- Job: support the steel ballast plate in the bottom of a small monitoring buoy and spread its loads into the thin plastic hull.
- Datum: the buoy's axis, at the lowest point of the hull's inner sphere (radius 340.7 mm).
- Above: the plate's flat underside, at 34.6 mm. It measures 230 x 110 mm and its middle lies 20 mm towards -x. It has M5 clearance holes at radius 76 mm, at 30, 150, 210 and 330°.
- In the middle: a column of steel discs, 100 mm across, which must stay free.
- A water sensor's pins hang through the plate at radius 74 mm, 195°, down to 13.6 mm. Leaked water from any side must reach them.
- Loads: 1 kN downward from the mooring; 20 N m of rocking when the buoy lies on its side.
- Inside a closed hull, damp with salt water after a leak.
- 60 a year.

The bed must fit a sphere below and a flat plate above, and at 60 a year no mould pays. Printing it in PA12 powder gives both faces in one piece.

A 2.5 mm skin follows the hull out to 125 mm radius. Bonded over about 38,000 mm², it spreads 1 kN to under 0.03 MPa. Twelve radial ribs, also 2.5 mm, rise from it to the plate. The plate covers about 780 mm² of them, so they see 1,000 / 780 = 1.3 MPa.

The 116 mm bore leaves 8 mm round the discs. Four 14 mm bosses take heat-set M5 inserts in 11.5 mm deep holes. Rocking pulls each screw with at most 20,000 / 76 / 2 = 130 N.

The ribs would trap water in twelve bays. A 6 mm hole low in the inner wall of each bay lets it run to the middle and back to the sensor's pins.

The model, in build123d:

```python
"""Keel bed. A ribbed dish, bonded into the bowl under the ballast plate: it spreads the frame's rocking and the mooring's pull.

z counts from the lowest point of the hull's outer sphere, 4.3 mm below the brief's datum: the plate's underside, at 34.6 there, is at 38.9 here.
"""

import math
from build123d import *

RIM_R = 350
RIM_Z = 198  # underside of the flange
BOWL_R = 345  # the bowl is a spherical cap
BOWL_T = 4.3  # 6 mm sheet as drawn down
FLANGE_BLEND = 6
KEEL_T = 3
KEEL_SEAT_T = 3.5
KEEL_GASKET_GAP = 2.4
KEEL_SEAT_Z = KEEL_T + KEEL_GASKET_GAP
KEEL_Z = KEEL_SEAT_Z + KEEL_SEAT_T - BOWL_T  # the flat under the bowl, as formed
DISC_T = 10
DISCS = 3
BED_R, BED_BORE_R, BED_T, BED_RIBS, BED_SCREW_R, BED_SCREW_ANGLES, BED_BOSS, BED_INSERT = 125, 58, 2.5, 12, 76, (30, 150, 210, 330), 14, (6, 10)
LIMBER_D, LIMBER_Z = 6, 14.5  # each bay of the bed drains to the middle, so a leak anywhere reaches the bilge probe
BALLAST_Z = KEEL_Z + BOWL_T + DISCS * DISC_T
DOWN = (Align.CENTER, Align.CENTER, Align.MAX)


def polar(radius, angle, z=0.0):
    return Vector(radius, 0, z).rotate(Axis.Z, angle)


def radial(radius, angle, z):
    """A place on a round wall, its z axis pointing outward."""
    return Plane(origin=polar(radius, angle, z), x_dir=polar(1, angle + 90), z_dir=polar(1, angle)).location


BED_SCREWS = [polar(BED_SCREW_R, angle) for angle in BED_SCREW_ANGLES]


def bored(place, diameter, depth, above=1):
    """A plain hole below a place."""
    with BuildPart() as hole:
        with Locations((0, 0, above)):
            Cylinder(diameter / 2, depth + above, align=DOWN)
    return place * hole.part


def bowl_body(inset, reach=RIM_R, top=RIM_Z + 10):
    """The bowl's outside, moved in by inset, filled up to top."""
    radius, floor, flange = BOWL_R - inset, KEEL_Z + inset, RIM_Z + inset
    flat, mouth = (math.sqrt(radius**2 - (BOWL_R - z) ** 2) for z in (floor, flange))
    with BuildPart() as body:
        with BuildSketch(Plane.XZ) as half:
            with BuildLine():
                RadiusArc((flat, floor), (mouth, flange), -radius)
                Polyline((mouth, flange), (reach, flange), (reach, top), (0, top), (0, floor), (flat, floor))
            make_face()
            fillet(half.vertices().sort_by_distance((mouth, flange, 0))[0], FLANGE_BLEND + inset)
        revolve(axis=Axis.Z)
    return body.part


with BuildPart() as bed:
    with Locations((0, 0, BALLAST_Z)):
        Cylinder(BED_R, BALLAST_Z, align=DOWN)
    add(bowl_body(BOWL_T + BED_T), mode=Mode.SUBTRACT)
    with BuildSketch():
        Circle(BED_BORE_R + BED_T)
        with PolarLocations((BED_R - 1) / 2, BED_RIBS):
            Rectangle(BED_R - 1, BED_T)
        with Locations(*BED_SCREWS):
            Circle(BED_BOSS / 2)
    extrude(amount=BALLAST_Z)
    add(bowl_body(BOWL_T), mode=Mode.INTERSECT)
    add(bored(Pos(0, 0, BALLAST_Z), 2 * BED_BORE_R, BALLAST_Z), mode=Mode.SUBTRACT)
    add([bored(Pos(centre.X, centre.Y, BALLAST_Z), BED_INSERT[0], BED_INSERT[1] + 1.5) for centre in BED_SCREWS], mode=Mode.SUBTRACT)  # heat-set inserts
    add([bored(radial(BED_BORE_R + BED_T, (k + 0.5) * 360 / BED_RIBS, LIMBER_Z), LIMBER_D, 2 * BED_T) for k in range(BED_RIBS)], mode=Mode.SUBTRACT)

result = bed.part
```
